This is the inboard side plate of a crawler crane's track frame, lying inside a belt whose inner face runs 160 mm from the sprocket axis and from the line ahead of it. From that axis, forward and up, it carries the travel motor (140 mm body, eight M12 screws on a 170 circle), four roller axles on M12 bolts at 307, 575, 843 and 1,111, all 95 down, two 101.6 mm square axle tubes at 442 and 1,212, a roof plate 90 up from 202 to 1,172, and guide rails for the idler's yoke around 1,292; the idler's 18 mm screw heads slide from 1,313 to 1,393, and a grease nipple at 979 must be reached. The motor gives 1.2 kN m at its peak, one roller may take 16 kN, shared with the outboard plate, and mud gets everywhere; 300 a year.

One laser-cut plate of 7.9 mm S355 holds motor and rollers in line, because their holes come from the same cut.

The motor's body sits in a 140.3 mm bore. At its peak, each of the eight screws takes 1,200 / (8 × 0.085) = 1.8 kN. Around the motor the plate swells to 116 mm above the axis and 118 mm below, with corners of radius 95, so it stays inside the belt.

Each roller hangs from a tab of its own, with open gaps between the tabs where mud can fall out. A roller's 8 kN share on a 12 mm bolt gives 84 MPa of bearing pressure.

The slot is 24 mm high and 104 mm long, which leaves the idler's screw heads 3 mm all round over their travel. A 36 mm hole gives access to the grease nipple. The plate is symmetrical through its thickness, so the same one serves left and right.

The model, in FreeCAD:

```python
"""Inner track plate, x forward and y up; the sprocket axis lies at x = -1342, y = 310."""

import math

import FreeCAD as App
import Part
from FreeCAD import Vector

T8 = 7.94
LUG_PLAY = 0.3  # on the cut bore round the motor's body
CLEAR = {3: 3.2, 4: 4.5, 6: 6.6, 8: 9, 10: 11, 12: 13.5, 16: 17.5, 18: 19, 20: 21, 24: 25}
LINK = 72
LINKS = 53
TEETH = 15
BELT_IN = 160
WHEELBASE = (LINKS - TEETH) * LINK / 2
TRACK_Z = 310
SPROCKET_X = -1342
IDLER_X = SPROCKET_X + WHEELBASE
FRAME_LOW = 248
FRAME_TOP = 400
FRAME_FROM = -1140
ROLLER_D = 130
ROLLER_PITCH = 268
ROLLER_Z = TRACK_Z - BELT_IN + ROLLER_D / 2
ROLLER_XS = [-1035 + k * ROLLER_PITCH for k in range(4)]
HUB_D = 140
HUB_PCD = 170
HUB_BOLTS = 8
SLACKEN, TAKE_UP = 55, 25  # of the idler: back to change the belt, forward for wear
NIPPLE_X = -363


def polar(radius, angle):
    return radius * math.cos(math.radians(angle)), radius * math.sin(math.radians(angle))


def ring_of(pcd, count, at=(0, 0)):
    return [(at[0] + x, at[1] + y) for x, y in (polar(pcd / 2, (k + 0.5) * 360 / count) for k in range(count))]


def outline(corners):
    """A face through corners (x, y) or (x, y, radius)."""
    points = [Vector(c[0], c[1], 0) for c in corners]
    bends = []  # start, middle and end of each corner
    for i, corner in enumerate(corners):
        point = points[i]
        if len(corner) == 2:
            bends.append((point, None, point))
            continue
        radius = corner[2]
        back = (points[i - 1] - point).normalize()
        ahead = (points[(i + 1) % len(points)] - point).normalize()
        half = back.getAngle(ahead) / 2
        inward = (back + ahead).normalize()
        setback = radius / math.tan(half)
        middle = point + inward * (radius / math.sin(half) - radius)
        bends.append((point + back * setback, middle, point + ahead * setback))
    edges = []
    for i, (start, middle, end) in enumerate(bends):
        edges.append(Part.LineSegment(bends[i - 1][2], start).toShape())
        if middle is not None:
            edges.append(Part.Arc(start, middle, end).toShape())
    return Part.Face(Part.Wire(edges))


def oblong(x0, x1, y0, y1, radius=0):
    return [(x, y, radius) if radius else (x, y) for x, y in ((x0, y0), (x1, y0), (x1, y1), (x0, y1))]


def plate(corners, thickness, holes=(), windows=()):
    """A flat piece on z = 0. holes: (diameter, centres); windows: outlines."""
    piece = outline(corners).extrude(Vector(0, 0, thickness))
    cutters = []
    for diameter, centres in holes:
        for x, y in centres:
            cutters.append(Part.makeCylinder(diameter / 2, thickness + 2, Vector(x, y, -1)))
    for window in windows:
        cutter = outline(window).extrude(Vector(0, 0, thickness + 2))
        cutters.append(cutter.translated(Vector(0, 0, -1)))
    return piece.cut(cutters) if cutters else piece


def roller_tabs():
    return [p for x in ROLLER_XS for p in ((x - 62, FRAME_LOW), (x - 26, ROLLER_Z - 28, 20), (x + 26, ROLLER_Z - 28, 20), (x + 62, FRAME_LOW))][1:]


def frame_nose():
    return [(IDLER_X + TAKE_UP + 30, z, 50) for z in (FRAME_LOW, FRAME_TOP)]


def recoil_slot():
    return oblong(IDLER_X - SLACKEN - 12, IDLER_X + TAKE_UP + 12, TRACK_Z - 12, TRACK_Z + 12, 11)


tail = [(FRAME_FROM - 20, FRAME_TOP), (SPROCKET_X - 115, TRACK_Z + 130, 95), (SPROCKET_X - 115, TRACK_Z - 130, 95), (FRAME_FROM - 20, ROLLER_Z)]
hub = (SPROCKET_X, TRACK_Z)

result = plate([*roller_tabs(), *frame_nose(), *tail], T8,
               [(CLEAR[12], [(x, ROLLER_Z) for x in ROLLER_XS] + ring_of(HUB_PCD, HUB_BOLTS, hub)), (HUB_D + LUG_PLAY, [hub]), (36, [(NIPPLE_X, TRACK_Z)])], [recoil_slot()])
Part.show(result)
```
